Four of these posts hold two decks 120 mm apart in the base of a serving robot, at the corners of a 224 by 236 mm rectangle. The lower deck is 3 mm aluminium and the upper one 4 mm steel, both with 9 mm holes at the posts. A person-sized figure stands on the upper deck; when somebody shoves it, a post sees up to about 220 N along its length and 13 N sideways. The upper deck must come off without disturbing the lower one. The space is dry. Yearly need: 400.

With 220 N on it, strength doesn't settle this post; clamping and handling do. I take 16 mm hexagon bar in free-cutting steel, face it to 120 mm in the lathe, and drill and tap both ends. The flats give a spanner its hold while the screw above is undone, so the joint below stays tight.

M8 suits the 9 mm deck holes. Each thread is 20 mm deep, and the drill goes 5 mm further for the tap's lead. The two holes still leave about 66 mm of solid bar between them.

The end face bears on 222 - 64 = 158 mm2 round the hole. A screw tension of 10 kN presses the aluminium deck with 63 MPa, well under its yield.

The part in FreeCAD (millimetres):

```python
"""Upper pillar."""

import math

import FreeCAD as App
import Part
from FreeCAD import Vector

PILLAR_AF = 16
UPPER_PILLAR_L = 120
PILLAR_THREAD_L = 20
PITCH = {3: 0.5, 4: 0.7, 5: 0.8, 6: 1, 8: 1.25}


def tapped_hole(d, depth):
    """A blind tapped hole down from z = 0; it is drilled four pitches deeper than its thread."""
    core, drilled = round(d - PITCH[d] + 0.01, 1), depth + 4 * PITCH[d]
    thread = Part.makeCylinder(d / 2, depth, Vector(0, 0, -depth))
    drill = Part.makeCylinder(core / 2, drilled, Vector(0, 0, -drilled))
    tip = Part.makeCone(0, core / 2, 0.3 * core, Vector(0, 0, -drilled - 0.3 * core))
    return thread.multiFuse([drill, tip]).removeSplitter()


length = UPPER_PILLAR_L

hole = tapped_hole(8, PILLAR_THREAD_L)
radius = PILLAR_AF / 2 / math.cos(math.radians(30))
corners = [
    Vector(radius * math.cos(math.radians(60 * i)), radius * math.sin(math.radians(60 * i)), 0)
    for i in range(6)
]
part = Part.Face(Part.makePolygon(corners + corners[:1])).extrude(Vector(0, 0, length))
part = part.cut(hole.translated(Vector(0, 0, length)))
part = part.cut(hole.rotated(Vector(0, 0, 0), Vector(1, 0, 0), 180))

result = part
Part.show(result)
```
